Two turning pulleys and their belt stand in an open aluminium box on a moving dispensing head and rise 7 mm above its rim; this piece closes the box against dust, glue drips and fingers. The rim measures 134 x 112 mm outside and 110 x 106 mm inside, with four M4 threads, 10 mm deep, placed 6 mm from the sides and 12 mm from the front and back edges. Air tubes loop over the box, at their lowest about 20 mm above the rim, and must not catch on anything, technicians take the piece off to change the belt, and the yearly need is 200.

The pulleys stand above the rim, so a flat plate will not do: the lid needs a hollow of more than 7 mm. It is milled from 6061, 12 mm thick, with a pocket 8 mm deep. That leaves 1 mm over the pulleys and a 4 mm top.

The pocket repeats the box's opening, 110 x 106 mm with 6 mm corners, and so clears the belt wherever the box does. The side walls are 12 mm wide and hold the screws; the front and back walls are 3 mm.

Four M4 screws sit in counterbores 4.4 mm deep, flush with the top, so no head can catch a tube. An M4 x 16 screw then reaches 8.4 mm into the box, short of the thread's end.

A bent sheet cap would need closed corners and outside flanges for the screws. At 200 a year, one short milling job is simpler. The lid is powder coated black.

The part in CadQuery (millimetres):

```python
"""Belt lid."""

import cadquery as cq

CLEAR = {3: 3.4, 4: 4.5, 5: 5.5, 6: 6.6}
COUNTERBORE = {4: (8, 4.4), 5: (9.5, 5.5), 6: (11, 2.5)}
MODULE_W = 134
HOUSING_FRONT = -34
HOUSING_BACK = 78
LID_H = 12
POCKET_W = 110
POCKET_WALL = 3
LID_SCREWS = [(x, y) for x in (-61, 61) for y in (-22, 66)]

depth = HOUSING_BACK - HOUSING_FRONT
middle = (0, (HOUSING_FRONT + HOUSING_BACK) / 2, 0)

belt_room = (
    cq.Workplane("XY", origin=middle)
    .box(POCKET_W, depth - 2 * POCKET_WALL, LID_H - 4, centered=(True, True, False))
    .edges("|Z")
    .fillet(6)
)

result = (
    cq.Workplane("XY", origin=middle)
    .box(MODULE_W, depth, LID_H, centered=(True, True, False))
    .cut(belt_room)
    .faces(">Z")
    .workplane(origin=(0, 0, LID_H))
    .pushPoints(LID_SCREWS)
    .cboreHole(CLEAR[4], *COUNTERBORE[4])
)
```
